Two of these members, one ahead of the front axle and one behind, with their axes 500 mm apart, form the ends of the subframe that carries a shuttle's lower suspension arms.

Datum: centre plane, heights from the road.
- Two lengthways tubes, 50 mm square, butt against its inner face at y = ±300, centred 190 high.
- Two uprights, 50 mm square, stand on its top face at y = ±525, 215 high. Their tops, 437 mm above the member's axis, are bolted to the frame by joints that act nearly as hinges. The bolts stand 50 mm nearer the axle line than the member's axis.
- Load at each upright: 4.8 kN lengthways in hard braking, or 2.6 kN sideways in a bend.
- Keep 140 mm clear of the road, and at least 200 mm from the axle line, where the arms' bolts are.
- Stone chips, salt.
- 200 a year.

Braking twists this member: 4.8 kN on a 437 mm upright puts 2.1 kN m of torsion between upright and lengthways tube. An open channel is weak in twist, so the section must be closed.

A 50 × 50 × 6 box in S355 matches the width of all its neighbours, so they are all cut square. Its edges are rounded to 12 mm, and two walls of each neighbour stand over them with a gap of 2 to 12 mm, which the weld must fill. Shear from the twist is 2.1 × 10⁶ / (2 × 44² × 6) = 90 MPa. The same force also bends the member over the 200 mm from the upright's middle to the lengthways tube: 0.96 kN m and 81 MPa. As the tops are nearly hinges, the uprights of one member must also push up and those of the other pull down, to keep the subframe from tilting. The bolts of the two members are 400 mm apart, so that takes 2 × 4.8 × 437 / 400 = 10.5 kN each. Over the same 200 mm that gives 2.1 kN m and 178 MPa. As the bolts are 50 mm off the member's axis, these forces also add 0.52 kN m of torsion, which raises the shear to 113 MPa. At the edges the two bendings add up to 259 MPa at most, or about 325 MPa combined with the shear. In a bend, 2.6 kN on the 437 mm lever gives 1.14 kN m and about 96 MPa of bending. S355 yields at 355 MPa, which leaves a factor of 3.7 in a bend, but only 1.1 in hard braking.

The length is 1,100 mm, so the ends finish flush with the outer faces of the uprights. Its underside is 165 mm above the road. The cuts are square, there are no holes, and it is painted after the subframe is welded.

The model, in build123d:

```python
"""Subframe cross tube, drawn on end: its axis is the z axis, from one end at z = 0, and the shuttle's centre plane lies at z = 550."""

import math
from build123d import *

POST = (50, 50, 3)
HEAVY_POST = (50, 50, 6)
RAIL_Y = 525


def section_of(sizes):
    """(w, h, wall) a box section, (d, wall) a tube, (d,) a rod."""
    with BuildSketch(mode=Mode.PRIVATE) as sketch:
        if len(sizes) == 3:
            w, h, wall = sizes
            RectangleRounded(w, h, 2 * wall)
            RectangleRounded(w - 2 * wall, h - 2 * wall, wall, mode=Mode.SUBTRACT)
        else:
            Circle(sizes[0] / 2)
            if sizes[1:]:
                Circle(sizes[0] / 2 - sizes[1], mode=Mode.SUBTRACT)
    return sketch.sketch


section = HEAVY_POST
length = 2 * RAIL_Y + POST[0]
mitres = (0, 0)

with BuildPart() as part:
    extrude(section_of(section), amount=length + 100, both=True)
    for z, mitre, keep in zip((0, length), mitres, (Keep.TOP, Keep.BOTTOM)):
        split(bisect_by=Plane((0, 0, z), z_dir=(-math.tan(math.radians(mitre)), 0, 1)), keep=keep)

result = part.part
```
